The antenna shroud of a satellite model is foil over a light skeleton. This part is the shroud's floor: it carries the skeleton and bolts the whole to the deck below.

Datum: the antenna's axis, and the part's underside.
- Six upright ribs, 6 mm thick, stand at 0, 60, 120, 180, 240 and 300 degrees. Each has a square-ended tenon, 24 mm long, centred on radius 240.
- The foil comes down at radius 286 and is folded 16 mm inward under the part. It leans inward as it rises, and is at radius 282 by 12 mm up.
- A drum, 372 mm outside with a 1 mm wall, supports the part from below and enters it by 4 mm.
- Three M6 screws come up at radius 162, at 30, 150 and 270 degrees, each through a 16 mm tube that bears on the underside. Once the foil is on, the upper side can be reached only from below, through a 280 mm opening in the deck.
- Load: 100 N sideways at the shroud's top, 265 mm up.
- Two a year, as light as is practical.

Ribs and foil are glued to this part, so I choose plywood, 12 mm thick, and rout it from the underside, where the groove is. The outside is 562 mm, which leaves 5 mm to the foil at the underside but only 1 mm at the upper edge, as the foil leans inward, and still gives its fold 11 mm to stick to. A 280 mm opening takes out weight.

The rib slots are 6.2 mm wide with round ends. Their straight part is 24 mm long, so the square tenons drop in with no corners to clean out. A groove 3 mm wide and 4 mm deep locates the drum.

To spare anyone holding nuts at arm's length through the openings, the three 7.5 mm holes take pronged tee nuts, driven in before the ribs. A push at the top pulls one screw with 100 × 265 / 243 = 109 N, where 243 mm is its distance from the line of the other two. On a 19 mm flange that is about 0.5 MPa.

The model, in CadQuery:

```python
"""Ground ring. Drawn with its underside up."""

import math
import cadquery as cq

TEE_NUT = (7.5, 9, 19, 1.5)  # M6: barrel, its length, flange, its thickness
GLUE_PLAY = 0.2
DECK_T = 12
PEDESTAL_D, PEDESTAL_T, GROOVE_B, GROOVE_DEPTH = 372, 1, 3, 4
GROUND_D = 562
GROUND_BORE = 280
BOLT_R = 162
TAPES = 6
FORMER_T = 6
TENON = 24
TENON_R = (240, 70)


def sin(degrees):
    return math.sin(math.radians(degrees))


def cos(degrees):
    return math.cos(math.radians(degrees))


def polar(r, degrees):
    return r * cos(degrees), r * sin(degrees)


PILLARS = [polar(BOLT_R, a) for a in (30, 150, 270)]

SLOT_W = FORMER_T + GLUE_PLAY

result = (
    cq.Workplane("XY")
    .circle(GROUND_D / 2)
    .circle(GROUND_BORE / 2)
    .polarArray(TENON_R[0], 0, 360, TAPES)
    .slot2D(TENON + SLOT_W, SLOT_W)
    .extrude(DECK_T)
    .faces(">Z")
    .workplane(origin=(0, 0, DECK_T))
    .circle((PEDESTAL_D - PEDESTAL_T + GROOVE_B) / 2)
    .circle((PEDESTAL_D - PEDESTAL_T - GROOVE_B) / 2)
    .cutBlind(-GROOVE_DEPTH)
    .pushPoints([(u, -v) for u, v in PILLARS])
    .hole(TEE_NUT[0])
)
```
